- Panel at a robot's wrist where the gripper's cable and air hose plug in.
- Datum: the upper of two M6 pads on the side of the wrist's housing; the lower is 34 mm beneath it. Both face sideways, away from the housing.
- Electrical socket: thread M20 × 1.5, hexagon 25. It faces forward, 86 mm ahead of the datum, 180 mm across toward the housing's other side and 8 mm up.
- Air coupling: thread M14 × 1.5, hexagon 19. Same panel plane and same distance across, 34 mm down.
- The housing between reaches up to 38 mm ahead of the datum; cables need room behind the panel.
- 50 N pull from the gripper's lead; hosing and dust.
- Yearly need: 400.

Pads and sockets face at right angles, with the housing in between. An L of 4 mm S235 sheet, laser cut and bent once, goes round the corner. The short leg lies on the pads. The long one, 208 mm, passes 44 mm in front of the housing, and the cables use that gap.

Socket and coupling screw into threads tapped in the sheet, so nobody has to hold a nut behind the panel. At a pitch of 1.5 the sheet gives under three turns, enough for a light pull. The 84 mm height leaves 20 mm or more from each thread's centre to the edge.

50 N forward at the socket bends the short leg at its screw holes: 50 × 182 / 189 mm³ = 48 MPa. The panel yields by about 2.5 mm, which a plug tolerates. Zinc plating protects the steel from the hosing.

The model, in CadQuery:

```python
"""Wrist bracket. Forward is -x and up is +z; the datum, the middle of the upper pad's face, lies at (-346, -108, -88)."""

import cadquery as cq

CLEARANCE = {3: 3.4, 4: 4.5, 5: 5.5, 6: 6.6, 8: 9, 10: 11, 12: 13.5, 16: 17.5}
SOCKET_THREAD = 20
AIR_THREAD = 14
WRIST_BRACKET_Y, WRIST_BRACKET_X, WRIST_BRACKET_Z, WRIST_BRACKET_END, WRIST_BRACKET_T = -108, (-432, -334), (-142, -58), 96, 4
WRIST_BRACKET_SCREWS, GRIPPER_SOCKET_AT, AIR_OUTLET_AT = [(-346, -88), (-346, -122)], (72, -80), (72, -122)


def make_wrist_bracket():
    (front, rear), y, t = WRIST_BRACKET_X, WRIST_BRACKET_Y, WRIST_BRACKET_T
    bottom, top = WRIST_BRACKET_Z
    middle = (bottom + top) / 2
    corners = [(rear, y - t), (rear, y), (front + t, y), (front + t, WRIST_BRACKET_END), (front, WRIST_BRACKET_END), (front, y - t)]
    bracket = (
        cq.Workplane("XY", origin=(0, 0, bottom))
        .polyline(corners).close()
        .extrude(top - bottom)
        .edges(cq.selectors.NearestToPointSelector((front + t, y, middle))).fillet(t)
        .edges(cq.selectors.NearestToPointSelector((front, y - t, middle))).fillet(2 * t)
    )

    screw_holes = cq.Workplane("XZ", origin=(0, y, 0)).pushPoints(WRIST_BRACKET_SCREWS).circle(CLEARANCE[6] / 2).extrude(t)
    bracket = bracket.cut(screw_holes)
    for at, d in ((GRIPPER_SOCKET_AT, SOCKET_THREAD), (AIR_OUTLET_AT, AIR_THREAD)):
        bracket = bracket.cut(cq.Workplane("YZ", origin=(front, 0, 0)).center(*at).circle(d / 2).extrude(t))
    return bracket


result = make_wrist_bracket()
```
